We need the swinging arm of a handcuff. It turns on a 4 mm rivet, our datum, and must pass right through the lock case and round again.

- The case is a slot 4.4 mm wide, clear to 75.5 mm from the rivet.
- A pawl with four teeth meets it there: pitch 2.2 degrees, tips reaching in to 73.85 mm, holding flanks undercut 0.42 degrees over 2.7 mm of height.
- Both walls of the slot carry a guide bump, 2.4 mm wide and 0.8 mm high, at 70.8 mm. It must keep the arm from being drawn toward the rivet.
- The wrist needs a 31 mm radius about a point 37 mm from the rivet toward the case and 4 mm toward the fixed arm.

At least 20 locking positions. Pulled across the ring, one tooth may carry 1,090 N. Worn against skin, in rain. The same piece serves both cuffs of a pair, turned over in one: 100,000 a year.

Thickness comes first, because the tip must find the slot unaided. At 4.25 mm, on a boss 13 mm across, the tip rocks about 0.8 mm each way. Both faces taper at 10 degrees to 1.5 mm there, which forgives at least 1.3 mm.

The teeth lie on a 75 mm radius about the rivet. Twenty-one of them with the pawl's four give 24 positions. Their flanks copy the pawl's undercut, so that a pull doesn't push the two apart, and the gullets are rounded to 0.55 mm against cracking.

A groove 2.9 mm wide and 1 mm deep in each face takes the guide bumps and leaves 2.25 mm of metal between. The ring part is 11.5 mm wide, its rims rounded for the skin.

The arm is C45, blanked, ground to its taper at the tip and only then tumbled, which rounds the rims to 0.4 mm, the tip's too. Grinding after tumbling would take the rounding off the last 5 mm of the tip and leave sharp edges there, which swing past the wrist and can lie against it. The teeth are broached in one stroke and the grooves milled while the arm is soft; then it is hardened and blackened.

CAD program (CadQuery, mm):

```python
"""Bow. The swinging arm, with a guide groove in each face, so that it suits either cuff.

The rivet's axis stands at x = 0, y = 107, not at the origin. From it the cuff's centre line runs toward -y, to the lock case;
the fixed arm lies toward +x. z = 0 is halfway through the thickness.
"""

from math import cos, radians, sin, tan
import cadquery as cq

TUMBLE_R = 0.4
BOW_T = 4.25
PLAY = 0.2
CASE_W = 48
PIVOT = cq.Vector(0, 107)
ARM_W = 11.5
BOSS_R = 6.5
BLEND_R, THROAT_BLEND_R = 5, 20
BOW_CENTRE, BOW_R, BAND_R = cq.Vector(4, 70), 31, 64
TOOTH_R, TOOTH_H, TOOTH_FILLET, GULLET_R = 75, 2.7, 0.15, 0.55  # height to the root's corner, before it is rounded
TEETH, PITCH, HEEL_ANGLE = 21, 2.2, -23.2
LAND, UNDERCUT = 0.4, 0.42  # degrees; the undercut keeps a pull from lifting the pawl
TIP_R, TIP_ANGLE, TIP_SWEEP, RAMP_L = 3, 28, 155, 12
TIP_T, TAPER, TAPER_SKEW = 1.5, 10, 20  # both faces slope to the tip and toward the teeth, and lead the bow in between the cheeks
RIM_STOCK, RIM_R = 0.5, 0.6  # the blank's rim, from which the teeth are broached
GUIDE_R, DENT_ANGLE = 70.8, -14
GROOVE_W, GROOVE_H = 2.9, 1
PIVOT_D = 4
ROOT_R = TOOTH_R - TOOTH_H


def polar(length, angle):
    """A vector of this length, so many degrees from the x axis."""
    return cq.Vector(length * cos(radians(angle)), length * sin(radians(angle)))


def swung(radius, angle):
    """A point at this radius from the bow's pivot, so many degrees from the centre line."""
    return PIVOT + polar(radius, angle - 90)


def corners(face, *points):
    """The face's corners that lie nearest to these points."""
    return [min(face.Vertices(), key=lambda v: (v.Center() - point).Length) for point in points]


def plate(outline, thickness):
    """A flat piece of this outline, with its middle on the XY plane."""
    return cq.Workplane("XY").add(outline).extrude(thickness).translate((0, 0, -thickness / 2))


def ratchet(count, angle, tip_r, way):
    """Corners of a row of teeth, three a tooth: root, tip and end of the land, and a last root.

    The first holding flank is at this angle. way is 1 for the bow's teeth and -1 for the pawl's, which face them.
    """
    tooth = ((TOOTH_H, UNDERCUT), (0, 0), (0, LAND))
    return [swung(tip_r - way * depth, angle + way * (k * PITCH + step)) for k in range(count + 1) for depth, step in tooth][:-2]


def bow_outline():
    """The bow as it is blanked, with a plain rim where the teeth will be."""
    heel = HEEL_ANGLE - PITCH / 3
    arm = (
        cq.Workplane("XY", origin=BOW_CENTRE)
        .circle(BOW_R + ARM_W)
        .circle(BOW_R)
        .extrude(1)
        .cut(cq.Workplane("XY", origin=(0, BOW_CENTRE.y, 0)).box(CASE_W, 2 * CASE_W, 1, centered=(False, True, False)))
        .intersect(cq.Workplane("XY", origin=PIVOT).circle(ROOT_R).extrude(1))
    )
    boss = cq.Workplane("XY", origin=PIVOT).circle(BOSS_R).extrude(1)

    back_start = swung(BAND_R, heel)
    rim_start = swung(TOOTH_R + RIM_STOCK, heel)
    tip_centre = swung(BAND_R + TIP_R, TIP_ANGLE)
    tip_middle = tip_centre + polar(TIP_R, TIP_ANGLE + 90 - TIP_SWEEP / 2)
    tip_end = tip_centre + polar(TIP_R, TIP_ANGLE + 90 - TIP_SWEEP)
    ramp_end = tip_end + polar(RAMP_L, TIP_ANGLE - TIP_SWEEP)
    band = (
        cq.Workplane("XY")
        .moveTo(back_start.x, back_start.y)
        .threePointArc(swung(BAND_R, 0), swung(BAND_R, TIP_ANGLE))
        .threePointArc(tip_middle, tip_end)
        .lineTo(ramp_end.x, ramp_end.y)
        .threePointArc(swung(TOOTH_R + RIM_STOCK, 0), rim_start)
        .close()
        .extrude(1)
    )

    bow = arm.union(boss).union(band).faces("<Z").val()
    bow = bow.fillet2D(RIM_R, corners(bow, rim_start, ramp_end))
    blends = swung(GUIDE_R, heel), PIVOT + cq.Vector(-BOSS_R, BOSS_R), PIVOT - cq.Vector(BOSS_R / 2, BOSS_R)
    bow = bow.fillet2D(BLEND_R, corners(bow, *blends))
    return bow.fillet2D(THROAT_BLEND_R, corners(bow, swung(BAND_R, DENT_ANGLE)))


def broach_outline():
    """What the broach takes from the bow's rim. It runs out past the heel and past the leading tooth."""
    teeth = ratchet(TEETH + 1, HEEL_ANGLE - PITCH, TOOTH_R, 1)[2:-2]
    points = [*teeth, swung(TOOTH_R, HEEL_ANGLE + TEETH * PITCH), cq.Vector(CASE_W, 0), cq.Vector(-CASE_W, 0)]
    broach = cq.Face.makeFromWires(cq.Wire.makePolygon(points, close=True))
    broach = broach.fillet2D(TOOTH_FILLET, corners(broach, *teeth[2::3], *teeth[3::3]))
    return broach.fillet2D(GULLET_R, corners(broach, *teeth[1::3]))


def taper_plane(side):
    """One sloping face of the bow's tip. Its x runs along the tip's edge, and its z points out of the metal."""
    along = polar(side, TIP_ANGLE - TAPER_SKEW + 90)
    forward = polar(1, TIP_ANGLE - TAPER_SKEW)
    origin = swung(BAND_R + TIP_R, TIP_ANGLE) + forward * TIP_R + cq.Vector(0, 0, side * TIP_T / 2)
    return cq.Plane(origin, along, forward * tan(radians(TAPER)) + cq.Vector(0, 0, side))


bow = plate(bow_outline(), BOW_T)
for side in (-1, 1):
    bow = bow.cut(cq.Workplane(taper_plane(side)).rect(2 * CASE_W, 2 * CASE_W).extrude(CASE_W))
bow = bow.edges("not |Z").fillet(TUMBLE_R)  # after the tapers, which would take the rounding off the tip
bow = bow.cut(cq.Workplane("XY", origin=(PIVOT.x, PIVOT.y, -BOW_T)).circle((PIVOT_D + PLAY) / 2).extrude(2 * BOW_T))
bow = bow.cut(plate(broach_outline(), 2 * BOW_T))
for side in (-1, 1):
    groove = (
        cq.Workplane("XY", origin=(PIVOT.x, PIVOT.y, side * BOW_T / 2))
        .circle(GUIDE_R + GROOVE_W / 2)
        .circle(GUIDE_R - GROOVE_W / 2)
        .extrude(-side * GROOVE_H)
    )
    bow = bow.cut(groove)

result = bow
```
